- Job: steady the upper end of a gear pin in the aluminium cover of a servo, and act as the end stop for the gear that turns on that pin.
- The pin is hardened and ground to 2.48 mm. It enters from below and must slide in by hand each time the cover goes on.
- Datum: the gear's top face at 0, heights upward. The bush's lower face belongs at 0.05, the cover's ceiling is at 0.3, and the pin ends at 2.15.
- The cover's seat is a 4.5 mm hole, flat at 2.35.
- Side load from the pin: 670 N in a short stall, a quarter of that for good.
- Greased, and up to about 75 C.
- 1,500 a year.

A hard pin that is slid in and out would wear a bore in bare aluminium, so the cover gets a brass bush, turned from bar with seat and bore in one chucking to keep them concentric.

The bore is 2.5 mm, 0.02 over the pin, which lets the cover go on by hand. Pressing the bush in closes the bore by some 0.01 to 0.03 mm, at worst enough to grip the pin, so it is reamed back to 2.5 mm in the cover. The seat is blind, so this takes a bottoming reamer that cuts full size up to the pin's end at 2.15. A 0.15 mm countersink at the lower end finds the pin's tip. The outside is 4.53 mm, 0.03 over its seat, so it stays put by its press.

At 2.3 mm long it stands 0.25 mm proud of the ceiling. The gear then rubs on a small brass ring and not on the cover. About 1.8 mm of straight bore bears on the pin, so a stall presses it with 670 / (2.48 x 1.8) = 150 MPa, and the lasting load with under 40.

The model, in CadQuery:

```python
"""Centre bush, drawn upside down: z = 0 is its upper end, at the seat's flat, and z = 2.3 is its lower face."""

import cadquery as cq

BUSH_PRESS = 0.03
CENTRE_BORE = 2.5
CENTRE_BUSH_D = 4.5
BUSH_L = 2.3
PIN_CHAMFER = 0.15
seat = CENTRE_BUSH_D
bore = CENTRE_BORE

result = (
    cq.Workplane("XY")
    .circle((seat + BUSH_PRESS) / 2)
    .extrude(BUSH_L)
    .faces(">Z")
    .workplane()
    .cskHole(bore, bore + 2 * PIN_CHAMFER, 90)
)
```
